- Gives a small heater a firm seat on the inside of a weatherproof cabinet's rear wall.
- The wall is painted steel sheet, 2 mm thick. It must not be pierced.
- The heater clips onto a standard 35 mm rail, 100 mm long, with slots 12.5 and 37.5 mm to each side of its middle.
- The rail's base is 1 mm thick. It is held by stock M5 × 8 screws.
- Load: 0.35 kg, shaken each time the switch beside it operates. The heater's case reaches 80 °C.
- One per cabinet, 200 cabinets a year.

Sheet of 2 is too thin for a lasting M5 thread, and a through bolt would let rain in. So a thick plate is welded to the wall from inside, and the threads are cut in that.

The screws set its thickness. Of their 8, the rail takes 1 and 7 reach into the plate. At 8 thick it gives them full thread, and they stop short of the wall.

It is laser cut from S235, which welds well to the sheet, and painted with the threads masked. At 100 × 40 it supports the rail over its whole length and stands 2.5 proud of it above and below. The two M5 threads are 75 apart, under the rail's outermost slots, where they hold best against shaking.

The model, in FreeCAD:

```python
"""Heater pad."""

import FreeCAD as App
import Part
from FreeCAD import Vector


def row(count, pitch):
    return [(k - (count - 1) / 2) * pitch for k in range(count)]


HEATER_PAD = (100, 40, 8)
HEATER_SCREWS = [(u, 0) for u in row(2, 75)]

length, width, thickness = HEATER_PAD
pad = Part.makeBox(length, width, thickness, Vector(-length / 2, -width / 2, 0))
screws = [Part.makeCylinder(5 / 2, thickness + 2, Vector(u, v, -1)) for u, v in HEATER_SCREWS]

result = pad.cut(screws)
Part.show(result)
```
